- Two equal halves close the gap between a robot's fixed foot and its turning column. They keep hands and dirt out, and must come off the finished robot to free the anchors.
- Datum: the foot's flat deck, z = 0, and the vertical axis.
- Deck: three M6 threads per half, at radius 420.5 mm, at −72°, 0° and 72° from the half's middle.
- Anchors: ten M24 at radius 395, at ±18° and ±54° from each half's middle and under both seams. Each stands in a pocket 64 mm wide and 52 mm deep, which cuts the deck from radius 362 out through the foot's side.
- Inside: a stop reaches radius 372 up to z 188.5, and its screw heads radius 367 up to z 194; a post reaches radius 361 up to z 194.
- Above: inside radius 380 the column turns at z 209 and higher. Its lug sweeps out to radius 335, down to z 191. A probe's feeler passes at up to radius 353.
- Outside: cable boxes begin at radius 437.
- No load but handling. Oil mist.
- 800 halves a year.

The space is a slightly conical ring, with fixed parts inside and a turning column above. One ring of steel DC01, spun over a mandrel, gives the cone, an outward rim and an inward lip without a welded seam. Slitting it yields both halves, so 400 spinnings make the year's 800 pieces.

The sheet is 1.52 mm thick. Inside, the cone runs from 812 mm across at the deck to 750 mm at the top, 198 mm up. That leaves about 4 mm beside the stop and 9 mm under the column.

The lip turns in to 720 mm, stiffens the free edge and still clears the feeler. The rim, 858 mm across, holds the screws and stays inside the boxes.

The rim only bridges the ten anchor pockets. Alone, it would leave a mouth 64 mm wide and 52 mm high under it at each, with just the anchor in the way of fingers and dirt. So ten blocks of closed-cell NBR foam, which stands the oil, go with each pair of halves. Each is 66 mm wide, 54 mm high and 70 mm long, with its inner corners rounded to 20 mm. A 46 mm hole, centred 33 mm from the inner end, passes the anchor and its washer and leaves 14 mm of foam across the mouth. The blocks go in once the anchors are tight. The halves are then lifted over them, within the 9 mm under the column, and the screws draw the rim down onto the foam, which stands 2 mm proud. With the guard off, the blocks lift out.

The M6 holes are 7.5 mm, which forgives the spring of a slit ring. The halves stand 5.6 mm apart at each seam. Rim and outer seam edges are broken 0.3 mm for the fitter's hands. Black paint keeps off rust.

The part in CadQuery (millimetres):

```python
"""Base guard."""

import math
import cadquery as cq


def polar(r, angle):
    return r * math.cos(math.radians(angle)), r * math.sin(math.radians(angle))


# The rim lies on the foot's deck, and holds down the foam blocks that fill the anchor pockets
GUARD_SHEET, GUARD_FOOT_D, GUARD_TOP_D, GUARD_HEIGHT, GUARD_RIM_D, GUARD_BEND = 1.52, 812, 750, 198, 858, 4
GUARD_SEAM = 5.6
GUARD_SCREW_R = 420.5
GUARD_SCREW_ANGLES = (-72, 0, 72)
GUARD_SCREW_HOLE_D = 7.5
GUARD_BREAK = 0.3  # on both edges of its rim, and the outer edges of its seams
GUARD_PROFILE = [(GUARD_TOP_D - 30, GUARD_HEIGHT), (GUARD_TOP_D, GUARD_HEIGHT), (GUARD_FOOT_D, 0), (GUARD_RIM_D, 0)]  # the inside


def guard_skin(t):
    """The guard's profile, so far out from its inside."""
    shift = 2 * t * math.tan(math.atan2(GUARD_HEIGHT, (GUARD_FOOT_D - GUARD_TOP_D) / 2) / 2)
    return [(d + shift * (0 < k < 3), z + t) for k, (d, z) in enumerate(GUARD_PROFILE)]


def seam_break(half):
    """What is taken off the outer edges of both seams."""
    b, solid = GUARD_BREAK, half.solids().val()
    seam = half.faces("<X").faces("<Y").val()
    outer = cq.Wire.assembleEdges(
        [
            edge
            for edge in seam.Edges()
            if edge.Length() > 2 * GUARD_SHEET and solid.isInside(edge.positionAt(0.5) + cq.Vector(b, 0, -b))
        ]
    )
    strip = (
        cq.Workplane(cq.Plane(outer.startPoint(), (1, 0, 0), (0, -1, 0)))
        .polyline([(-b, -2 * b), (2 * b, b), (-b, b)])
        .close()
        .sweep(outer, transition="transformed")
    )
    return [strip, strip.mirror("XZ")]


t, skin = GUARD_SHEET, guard_skin(GUARD_SHEET)

outline = [(d / 2, z) for d, z in GUARD_PROFILE + skin[::-1]]
profile = cq.Sketch().polygon(outline + outline[:1])
for (d, z), r in zip((*GUARD_PROFILE[1:3], *skin[1:3]), (GUARD_BEND, GUARD_BEND + t, GUARD_BEND + t, GUARD_BEND)):
    profile = profile.reset().vertices(cq.selectors.NearestToPointSelector((d / 2, z, 0))).fillet(r)
profile = profile.reset().vertices(">X").chamfer(GUARD_BREAK).reset()

guard = cq.Workplane("XZ").placeSketch(profile).revolve(360, (0, 0, 0), (0, 1, 0))
guard = guard.intersect(
    cq.Workplane("YZ", origin=(GUARD_SEAM / 2, 0, 0)).rect(1000, 1000).extrude(500)
)
for strip in seam_break(guard):
    guard = guard.cut(strip)

holes = (
    cq.Workplane("XY")
    .pushPoints([polar(GUARD_SCREW_R, a) for a in GUARD_SCREW_ANGLES])
    .circle(GUARD_SCREW_HOLE_D / 2)
    .extrude(GUARD_SHEET)
)
result = guard.cut(holes)
```
